One of these lies on each end of a motor's toothed core and guides the wire as twelve coils are wound on it. Heights are from the core's end face.

- Core: twelve teeth, 11 mm wide and 30° apart, round an 84 mm bore. Bridges 0.5 mm thick join them at the bore. The slot liners' inner floor lies 43.9 mm from the axis. The liners also cover the teeth's flanks, and stand 2.5 mm out of the end face.
- Coils: 1 mm wire, from 44.3 to 51.95 mm radius, building up 5.5 mm at the inner end and 7.6 mm at the outer end.
- The wound core then slides through a yoke. Its slot backs are 52.5 mm from the axis along each tooth, with notches 10.98 mm wide reaching 54.48 mm.
- At one end a connection board rests at 12.5 mm height.
- The rotor needs the bore clear.
- 1500 V test; about 115 °C; resin is cast round it.
- It must stay in place before winding.
- 80,000 a year.

Winding tension, heat and a 1500 V test call for a stiff insulating moulding, here in PBT-GF30 V0. It parts at the face that lies on the core.

Each tooth gets a saddle 3.5 mm high, with edges rounded to 1 mm so that they do not nick the wire. The coils then stand 9.0 mm high by the bore and 11.1 mm at the yoke. A continuous inner wall 9.5 mm high holds them on one side, and twelve cheeks 12.5 mm high on the other. The cheeks also carry the board.

The wall starts at 42.3 mm radius, 0.3 mm clear of the bore. The cheeks are 10 mm wide and end at 53.6 mm radius, so they pass through the yoke's notches with the finished winding.

Three pegs, 1.1 mm thick and 2.5 mm long, drop between the bridges and the liners. They place the part, but with 0.3 mm of play they do not grip: the winding arbor must hold the part against the core by its inner wall until the first coils hold it down.

CAD program (CadQuery, mm):

```python
"""Stator insulator."""

import math
import cadquery as cq

FINE_DRAFT = 1
CORE_DRAFT = 2
SLOTS = 12
HALF_SLOT = 180 / SLOTS
STATOR_BORE = 84
TOOTH_W = 11
SLOT_BACK = 52.5
BRIDGE_T = 0.5
LINER_PLAY = 0.1
INSULATOR_T, SADDLE_EDGE, CHEEK_T, CHEEK_IN, INNER_CHEEK_H = 3.5, 1, 1.5, 42.3, 9.5
OUTER_CHEEK, OUTER_CHEEK_AT, PEG = (10, 12.5), 52.1, (1.1, 3.6, 2.5)  # width, height; thickness, width, length


def slope(angle):
    return math.tan(math.radians(angle))


def pad(x0, thickness, width, radius):
    """A rectangle with rounded corners, from x0 outwards, ready to extrude."""
    sketch = cq.Sketch().rect(thickness, width).vertices().fillet(radius).reset()
    return cq.Workplane("XY", origin=(x0 + thickness / 2, 0, 0)).placeSketch(sketch)


def ring_of(count, shape, start=0):
    return [shape.rotate((0, 0, 0), (0, 0, 1), start + 360 * k / count) for k in range(count)]


def make_stator_insulator():
    """A ring round the bore, with a saddle and a cheek for each tooth; it lies on the core's end face at z = 0, and passes through the yoke with the core."""
    lean, (width, height), (thick, wide, long) = INNER_CHEEK_H * slope(FINE_DRAFT), OUTER_CHEEK, PEG
    saddle = (
        cq.Workplane("YZ", origin=(CHEEK_IN + CHEEK_T / 3, 0, 0))
        .center(0, INSULATOR_T / 2)
        .rect(TOOTH_W, INSULATOR_T)
        .extrude(SLOT_BACK - LINER_PLAY - CHEEK_IN - CHEEK_T / 3)
        .edges("|X and >Z")
        .fillet(SADDLE_EDGE)
    )
    cheek = pad(OUTER_CHEEK_AT, CHEEK_T, width, 0.5).extrude(height, taper=FINE_DRAFT)
    tooth = saddle.union(cheek)

    insulator = (
        cq.Workplane("XZ")
        .polyline([
            (CHEEK_IN, 0),
            (CHEEK_IN + CHEEK_T, 0),
            (CHEEK_IN + CHEEK_T - lean, INNER_CHEEK_H),
            (CHEEK_IN + lean, INNER_CHEEK_H),
        ])
        .close()
        .revolve(360, (0, 0, 0), (0, 1, 0))
    )
    floor = STATOR_BORE / 2 + BRIDGE_T + LINER_PLAY
    peg = pad(floor, thick, wide, 0.3).extrude(-long, taper=CORE_DRAFT)  # between bridge and liner
    for shape in ring_of(SLOTS, tooth) + ring_of(3, peg, HALF_SLOT):
        insulator = insulator.union(shape)
    return insulator


result = make_stator_insulator()
```
